A strong tension spring pulls a vehicle's steering to one side. Each of its end loops hooks over a post, and this part is the surface that the loop bears and slides on.

- The post is 20 mm across, with an M8 thread in its end; one M8 screw clamps the stack
- A 30 mm retaining disc, 3 mm thick, lies at each end of this part
- Spring: 5.5 mm wire; one loop is round, 27 mm inside and 38 mm outside; the other, which slides, is as wide but 132 mm long inside
- The loop may lie up to 29° aslant to the discs and must not bind between them
- Pull: up to 1,100 N, at mid-length
- The loop swings as the steering turns, and one loop slides when the spring is slackened
- 600 a year

A screw's thread would saw at the wire, so a smooth sleeve goes round it. It is turned from 11SMnPb30 bar, which cuts cleanly, and zinc plated.

Length comes from the slanting loop: 38 x sin 29° + 5 = 23 mm. The long loop runs out between wider discs, 34 mm from its end to their edge, and needs 34 x tan 29° + 6 = 25 mm. At 30 mm there is room to swing without jamming against the discs.

The bore is 8.5 mm for the M8 screw. The outside is 15 mm, well inside the 27 mm loop and covered by the 30 mm discs, so the round loop cannot slip off. The long loop could when it is slack: with one side against the sleeve, its other side lies 27 - 7.5 = 19.5 mm from the axis, 4.5 mm outside the edges of 30 mm discs, and a tilt would take it over either disc: off the end, or back onto the 20 mm post. The discs' designer is therefore asked for two 42 mm discs on that post, whose edges at 21 mm hold the loop and clear the hood by 4 mm; 30 mm discs must not be fitted there. The sleeve fits both sizes. As the loop slides, the larger discs meet the spring's coils 6 mm sooner, so the spring's designer is asked for one coil fewer and a long loop of 138 mm inside.

The pull acts 18 mm from the post's end and tries to tip the stack: 1,100 N x 18 mm = 20 Nm. A screw tightened to 15 kN keeps the sleeve's faces fully shut up to 15,000 x 2.5 mm = 37 Nm, 2.5 mm being the core radius of its ring section. The sleeve thus works as part of a solid post, and the screw is spared most of the bending. A small chamfer breaks one outer edge.

CAD program (build123d, mm):

```python
"""Spring sleeve."""

import math
from build123d import *

POST_NECK = 15
NECK_L = 30


def outline(points, plane=Plane.XY):
    """A sketch from its corners (u, v) or (u, v, radius)."""
    spots, corners, edges = [Vector(p[0], p[1]) for p in points], [], []
    for k, (spot, point) in enumerate(zip(spots, points)):
        if len(point) < 3 or not point[2]:
            corners.append([spot])
            continue
        back, on = (spots[k - 1] - spot).normalized(), (spots[(k + 1) % len(spots)] - spot).normalized()
        half = math.radians(back.get_angle(on)) / 2
        reach, sag = point[2] / math.tan(half), point[2] * (1 / math.sin(half) - 1)
        corners.append([spot + back * reach, spot + (back + on).normalized() * sag, spot + on * reach])
    for before, corner in zip(corners[-1:] + corners, corners):
        if (corner[0] - before[-1]).length > 1e-5:
            edges.append(Edge.make_line(before[-1], corner[0]))
        if len(corner) == 3:
            edges.append(Edge.make_three_point_arc(*corner))
    return plane * Face(Wire(edges))


def turned(profile, mode=Mode.ADD):
    """Revolves corners (r, z) or (r, z, chamfer) about z."""
    spots, points = [Vector(p[0], p[1]) for p in profile], []
    for k, (spot, point) in enumerate(zip(spots, profile)):
        ends = [spot + (spots[n % len(spots)] - spot).normalized() * point[2] for n in (k - 1, k + 1)] if len(point) > 2 else [spot]
        points += [(p.X, p.Y) for p in ends]
    revolve(outline(points, Plane.XZ), Axis.Z, mode=mode)


bore = 8.5
outside = POST_NECK
length = NECK_L

with BuildPart() as ring:
    turned([(bore / 2, 0), (outside / 2, 0), (outside / 2, length, 0.3), (bore / 2, length)])

result = ring.part
```
